We need the hard part of a robot fingertip: it carries the rubber pad and hinges on the finger. Datum: joint axis, z to the tip, y toward the pad; mm.

- Finger: fork 6.35 wide, its floor 3.1 below the axis behind y −2.7 and 9 below it beyond y 6; between these it is open for the link. It holds a 2 mm joint pin, on which this part turns 72° in two bronze bushes, 3 outside and 2 long.
- Link that bends the tip: 1.5 thick, in the finger's middle plane, on a 2 mm pin at y 5.4, z 2.3.
- Pad: on a flat metal core whose back lies at y −2.3, from z 8.6 to 26, with M1.6 threads at x ±3.8, z 12 and x ±2.7, z 21.5.
- Optional touch sensor under the core: 3.4 × 8 × 0.6, centred at z 15.5.

The pad takes 12 N at z 19.5. The finger is 13.6 wide and should run on smoothly. 600 a year.

The joint sees 12 × 19.5 = 234 N mm, and the link, on a lever of about 4.5 mm, some 52 N. Those are small loads, so the neighbours set the shape. I mill it from 7075 and polish it, since its back is the finger's visible skin.

A tongue 6.2 mm wide enters the fork. Its heel is rounded to turn clear of the fork's floor. A 1.7 mm slot down the middle takes the link and leaves a bush seat on each side. The link's pin is a rivet, and its heads sink 0.35 mm into the tongue's sides so that they don't rub on the fork.

Above z 8.5 the metal steps back to the plane of the pad's core and becomes a curved plate, up to 12.7 mm wide. Four screws enter from behind, so a worn pad can be changed. Their heads, 2.5 mm wide and 0.9 high, are sunk: their seats lie 1.3 mm behind the core's plane, since at 1.7 mm their outer edges would stand up to about 0.3 mm out of the curved back. The 4 mm screws then go 2.7 mm into the core. In threads 2.9 deep a long screw could bottom before it clamps, so I ask the core's designer for threads 3.3 mm deep, in holes of 3.9; its bosses are 4.5 high. A shallow pocket under the core takes the sensor. It is 3.8 × 8.4 mm with 0.5 mm corners, since one of just 3.4 × 8 mm with 1.6 mm corners would have no play and keep the sensor's own corners out. The wires leave through a 1 mm hole at x 0, y −2.6, which is drilled up from the link's slot into the pocket's lower end. The core rests on the metal round the pocket, so how much of the pad's force the sensor feels is still to be tried.

CAD program (CadQuery, mm):

```python
"""Tip segment."""

import itertools
import math
import cadquery as cq

PIN = 2
BUSH_D = 3
BUSH_LEAD = 0.15
PIN_LEAD = 0.2
SLOTTED_FREE = 1.7
SMALL_HEAD_SEAT = 2.7
LINK_T = 1.5
LINK_SLOT = LINK_T + 0.2
TONGUE = 6.2
TIP_L = 26


def polar(radius, angle):
    return radius * math.cos(math.radians(angle)), radius * math.sin(math.radians(angle))


SHORT_PIN = polar(5.9, 23)
SENSOR_DEPTH = 0.6
FINGER_TIP = dict(rows=[(-4, 6.4, -5.5, 8), (1, 6.4, -5.7, 8), (6, 6.4, -5.9, 8), (11, 6.3, -6, 7.9), (15.5, 6.1, -5.9, 7.3), (19.5, 5.8, -5.6, 6.3)], length=TIP_L, full=(2.4, 2.6), split=-2.3, nail=5.5, tab=3, pad=8.6,
                  screws=[(3.8, 12), (2.7, 21.5)], seat=1.3, sensor=(3.8, 8.4, 15.5, SENSOR_DEPTH), pin=SHORT_PIN, gap=LINK_SLOT, slot=5.3, heel=[(-2.7, -2.7, 2.6), (0.9, -2.7, 2.5), (9, -0.2)], back=-4.6)
CORE_T = 1


def between(table, at):
    """Straight interpolation in a table whose rows rise in their first value."""
    k = min(max(sum(row[0] <= at for row in table) - 1, 0), len(table) - 2)
    a, b = table[k], table[k + 1]
    return [u + (v - u) * ((at - a[0]) / (b[0] - a[0])) for u, v in zip(a[1:], b[1:])]


def oval(half, back, front, full, mid, angle):
    """A point of a section that is fuller than an ellipse."""
    c, s = polar(1, angle)
    n, high = (full[1], front - mid) if s > 0 else (full[0], mid - back)
    r = (abs(c) ** n + abs(s) ** n) ** (-1 / n)
    return half * r * c, mid + high * r * s


def closed(points):
    return cq.Wire.assembleEdges([cq.Edge.makeSpline(points, periodic=True, parameters=list(range(len(points) + 1)))])


def even(rows, count=26):
    """Rows at even steps along the outline, with its corners eased."""
    run = [0, *itertools.accumulate(math.dist(a[:2], b[:2]) for a, b in zip(rows, rows[1:]))]
    table = [(s, *row) for s, row in zip(run, rows)]
    rows = [between(table, k * run[-1] / (count - 1)) for k in range(count)]
    return [rows[0], *[[(a + 2 * b + c) / 4 for a, b, c in zip(*three)] for three in zip(rows, rows[1:], rows[2:])], rows[-1]]


def limb(rows, full, mid):
    """The smooth body of a segment."""
    return cq.Solid.makeLoft([
        closed([cq.Vector(*oval(*sizes, full, mid, a), z) for a in range(0, 360, 15)])
        for z, *sizes in even(rows)
    ])


RIVET_SINK = 0.35


def tip_body(tip):
    mid = tip["split"] + CORE_T / 2
    z, half, back, front = tip["rows"][-1]
    dome = [(z + (tip["length"] - z) * s, half * c, mid + (back - mid) * c, mid + (front - mid) * c) for c, s in (polar(1, a) for a in range(8, 88, 6))]
    return limb(tip["rows"] + dome, tip["full"], mid)


def tip_screws(tip):
    return [(way * x, z) for x, z in tip["screws"] for way in (1, -1)]


def tip_slot(tip):
    """The floor of the link's slot, from the tab on the back to the front."""
    return (tip["back"] - 1.5, tip["tab"]), (8, tip["slot"])


tip = FINGER_TIP

split, top = tip["split"], tip["pad"] - 0.1

profile = (
    cq.Workplane("YZ")
    .polyline([
        *[corner[:2] for corner in tip["heel"]],
        (12, top), (split, top), (split, 40), (-14, 40), (-14, tip["tab"]), (tip["back"], tip["tab"]),
    ])
    .close()
    .extrude(10, both=True)
)
for y, z, radius in tip["heel"][:2]:
    profile = profile.edges(cq.selectors.NearestToPointSelector((0, y, z))).fillet(radius)

segment = cq.Workplane(obj=tip_body(tip)).intersect(profile)

for way in (1, -1):
    side = (
        cq.Workplane("YZ", origin=(way * TONGUE / 2, 0, 0))
        .polyline([(-14, -6), (14, -6), (14, top + 1), (split, top + 1), (split, tip["nail"]), (-14, tip["nail"])])
        .close()
        .extrude(way * 10)
    )
    segment = segment.cut(side)

link_slot = (
    cq.Workplane("YZ")
    .polyline([(-14, -6), (14, -6), *[(y, *between(tip_slot(tip), y)) for y in (14, -14)]])
    .close()
    .extrude(tip["gap"] / 2, both=True)
)
segment = segment.cut(link_slot)

wide, long, at, depth = tip["sensor"]  # seat of the optional force sensor, with 0.2 of play all round
sensor = (
    cq.Workplane("XY")
    .box(wide, depth + 1, long)
    .edges("|Y")
    .fillet(0.5)
    .translate((0, split + (1 - depth) / 2, at))
)
wires = (  # for its wires, from the link's slot into the seat's lower end
    cq.Workplane("XY", origin=(0, split - depth / 2, tip["tab"]))
    .circle(1 / 2)
    .extrude(at - long / 2 + 0.5 - tip["tab"])
)
segment = segment.cut(sensor).cut(wires)

# A reamed bore with a lead-in at each end, and the seats of the pin's heads
segment = segment.cut(cq.Workplane("YZ").circle(BUSH_D / 2).extrude(TONGUE / 2, both=True))
for way in (1, -1):
    lead = cq.Solid.makeCone(
        BUSH_D / 2 + BUSH_LEAD, BUSH_D / 2, BUSH_LEAD,
        cq.Vector(-way * TONGUE / 2, 0, 0), cq.Vector(way, 0, 0),
    )
    head = (
        cq.Workplane("YZ", origin=(-way * TONGUE / 2, *tip["pin"]))
        .circle(SMALL_HEAD_SEAT / 2)
        .extrude(way * RIVET_SINK)
    )
    segment = segment.cut(cq.Workplane(obj=lead)).cut(head)

# The press fit of a pin, which enters at that place
entry = (TONGUE / 2 - RIVET_SINK, *tip["pin"])
pin_hole = cq.Workplane("YZ", origin=entry).circle(PIN / 2).extrude(-TONGUE)
pin_lead = cq.Solid.makeCone(PIN / 2 + PIN_LEAD, PIN / 2, PIN_LEAD, cq.Vector(*entry), cq.Vector(-1, 0, 0))
segment = segment.cut(pin_hole).cut(cq.Workplane(obj=pin_lead))

for y, d in ((split, SLOTTED_FREE), (split - tip["seat"], SMALL_HEAD_SEAT)):
    screws = cq.Workplane("XZ", origin=(0, y, 0)).pushPoints(tip_screws(tip)).circle(d / 2).extrude(9)
    segment = segment.cut(screws)

result = segment
```
